- Closes the rear mouth of a robot's base and carries every connection to the cabinet.
- Datum: plate centre, seen from outside, x right, y up; mm.
- Base: flat face of about 204 × 141 with a soft seal, M5 threads at x 0 and ±92, y ±62. It is earthed.
- Two connector housings at (8, 0) and (64, 0): each body passes through 35 × 82 and takes four M4 screws on 32 × 103. The first carries the motors' 220 V.
- Air fitting M10 at (-40, 0); grease fitting M10 at (-72, 0).
- Inside, a cable clamp stands on two M5 pillars at (36, ±44). It holds a cable bundle that twists as the robot turns.
- Oil mist outside; plugs are pulled by hand.
- 300 a year.

Everything here lies in one plane, so the part is a flat steel blank cut by laser, with no die to pay for. It measures 202 × 139 mm.

The threads set the thickness. The two fittings and both pillars screw straight into the plate, without nuts that nobody could reach once it is closed. At 4.76 mm an M10 thread has 4.76 / 1.5 = 3.2 turns and an M5 has six; a 3 mm sheet would leave the M10 only two.

The windows leave a web of 21 mm between the two connectors, and the clamp's pillars stand on its centreline. The threads are drilled and tapped in a jig after cutting. The plate is then tumbled to take off the burrs, and powder coated against the oil mist, with plugs in all its threads, which the powder would clog.

The coating and the soft seal would leave the plate without a sure earth, though it carries 220 V and hands touch it. So a ring of 12 mm diameter is masked from the powder on the outside, round the top left screw's hole, and a toothed washer of 10 mm goes under that screw's head. Its teeth bite into bare steel, and the screw leads on into the earthed base, whose designer is asked to keep that thread free of paint. The seal relaxes with time but stays squeezed, which keeps the teeth pressed in.

The part in build123d (millimetres):

```python
"""Connector plate."""

import math
from collections import namedtuple
from build123d import *

FLOOR = Location()  # the robot's origin: on its upright turning axis, at the floor
PLATE = 4.76
GASKET = 1
PITCH = {3: 0.5, 4: 0.7, 5: 0.8, 6: 1, 8: 1.25, 10: 1.5, 12: 1.75, 16: 2, 32: 1.5}
CLEARANCE = {3: 3.4, 4: 4.5, 5: 5.5, 6: 6.6, 8: 9, 10: 11, 16: 18}
BUTTON = "ISO7380"
AIR_D = 10
CLAMP_HOLES = 88
PILLAR = 60
TUNNEL_END = 316
TUNNEL_WIDTH = 204
TUNNEL_TOP = 141
SOCKET_YS, SOCKET_Z = (8, 64), TUNNEL_TOP / 2
SOCKET_WINDOW = (35, 82)
SOCKET_HOLES = (32, 103)
DRAIN_Y = -72
WAYS = {"+X": (1, 0, 0), "-X": (-1, 0, 0), "+Y": (0, 1, 0), "-Y": (0, -1, 0), "+Z": (0, 0, 1), "-Z": (0, 0, -1)}
Holes = namedtuple("Holes", "places d depth kind fine mouth", defaults=[None, None])
Screws = namedtuple("Screws", "standard d length grip places")  # places: under the heads


def facing(way, x=0, y=0, z=0):
    """A place whose z points that way."""
    return Plane((x, y, z), x_dir=(0, 1, 0) if way[1] == "X" else (1, 0, 0), z_dir=WAYS[way]).location


def polar(radius, angle):
    return radius * math.cos(math.radians(angle)), radius * math.sin(math.radians(angle))


def spots(place, points):
    return [place * Pos(x, y) for x, y in points]


def ring(place, circle, count, start=0):
    return spots(place, [polar(circle / 2, start + 360 * k / count) for k in range(count)])


def corners(place, width, height):
    return spots(place, [(i * width / 2, j * height / 2) for i, j in ((1, 1), (-1, 1), (-1, -1), (1, -1))])


def passing(screws, mount=FLOOR, depth=None):
    """Clearance holes for the screws, in a piece that sits at mount."""
    return Holes([mount.inverse() * p for p in screws.places], CLEARANCE[screws.d], depth or screws.grip + 1, "plain")


def tapped(screws, mount=FLOOR, through=None):
    """Tapped holes for the screws: blind, or through a wall of that thickness."""
    places = [mount.inverse() * p * Pos(0, 0, -screws.grip) for p in screws.places]
    blind = math.ceil(screws.length - screws.grip + 1.5 * PITCH[screws.d])
    return Holes(places, screws.d, through or blind, "tapped through" if through else "tapped")


CONNECTOR_FACE = facing("+X", TUNNEL_END, 0, TUNNEL_TOP / 2)
SOCKETS = [facing("+X", TUNNEL_END + GASKET + PLATE, y, SOCKET_Z) for y in SOCKET_YS]
BASE_CLAMP = facing("-X", TUNNEL_END + GASKET - PILLAR, sum(SOCKET_YS) / 2, SOCKET_Z)
PILLARS = ring(BASE_CLAMP * Pos(0, 0, -PILLAR), CLAMP_HOLES, 2, 90)
AIR_INLET, DRAIN_PORT = (facing("+X", TUNNEL_END + GASKET + PLATE, y, SOCKET_Z) for y in (-40, DRAIN_Y))
CONNECTOR_SCREWS = Screws(BUTTON, 5, 16, PLATE + GASKET, spots(CONNECTOR_FACE * Pos(0, 0, PLATE + GASKET), [(y, z) for y in (-92, 0, 92) for z in (-62, 62)]))
SOCKET_SCREWS = Screws(BUTTON, 4, 8, 4, [p for s in SOCKETS for p in corners(s * Pos(0, 0, 4), *SOCKET_HOLES)])


def rounded(*points):
    """A face through corners (x, y) or (x, y, radius)."""
    turns = []
    for before, corner, after in zip(points[-1:] + points[:-1], points, points[1:] + points[:1]):
        at, radius = Vector(*corner[:2]), corner[2] if len(corner) > 2 else 0
        back, on = (Vector(*before[:2]) - at).normalized(), (Vector(*after[:2]) - at).normalized()
        half = math.radians(back.get_angle(on)) / 2
        turns.append((at + back * (radius / math.tan(half)), at + (back + on).normalized() * (radius / math.sin(half) - radius), at + on * (radius / math.tan(half))))
    return closed(turns)


def closed(turns):
    """A face bounded by arcs (start, middle, end) and the straights between them."""
    edges = []
    for (start, middle, end), following in zip(turns, turns[1:] + turns[:1]):
        if (end - start).length > 1e-6:
            edges.append(Edge.make_three_point_arc(start, middle, end))
        if (following[0] - end).length > 1e-6:
            edges.append(Edge.make_line(end, following[0]))
    face = Face(Wire(edges))
    return face if face.normal_at().Z > 0 else -face


def oblong(width, height, radius=0, x=0, y=0):
    return rounded(*[(x + i * width / 2, y + j * height / 2, radius) for i, j in ((1, 1), (-1, 1), (-1, -1), (1, -1))])


def flat(outline, thickness, *patterns, windows=()):
    with BuildPart() as sheet:
        with BuildSketch():
            add(outline)
            for window in windows:
                add(window, mode=Mode.SUBTRACT)
            for holes in patterns:
                with Locations([(p.position.X, p.position.Y) for p in holes.places]):
                    Circle(holes.d / 2, mode=Mode.SUBTRACT)
        extrude(amount=thickness)
    return sheet.part


CONNECTOR_SIZE = (TUNNEL_WIDTH - 2, TUNNEL_TOP - 2)
CONNECTOR_PLATE = CONNECTOR_FACE * Pos(0, 0, GASKET)
CONNECTOR_TAPPED = [tapped(SOCKET_SCREWS, CONNECTOR_PLATE, PLATE), Holes([CONNECTOR_PLATE.inverse() * p for p in (AIR_INLET, DRAIN_PORT)], AIR_D, PLATE, "tapped through"),
                    Holes([CONNECTOR_PLATE.inverse() * p for p in PILLARS], 5, PLATE, "tapped through")]

windows = [oblong(*SOCKET_WINDOW, 3, y) for y in SOCKET_YS]

# Earth: the outside is masked from the powder in a ring of 12 round the top left screw's hole, for a toothed washer
result = flat(oblong(*CONNECTOR_SIZE, 4), PLATE, passing(CONNECTOR_SCREWS, CONNECTOR_PLATE), *CONNECTOR_TAPPED, windows=windows)
```
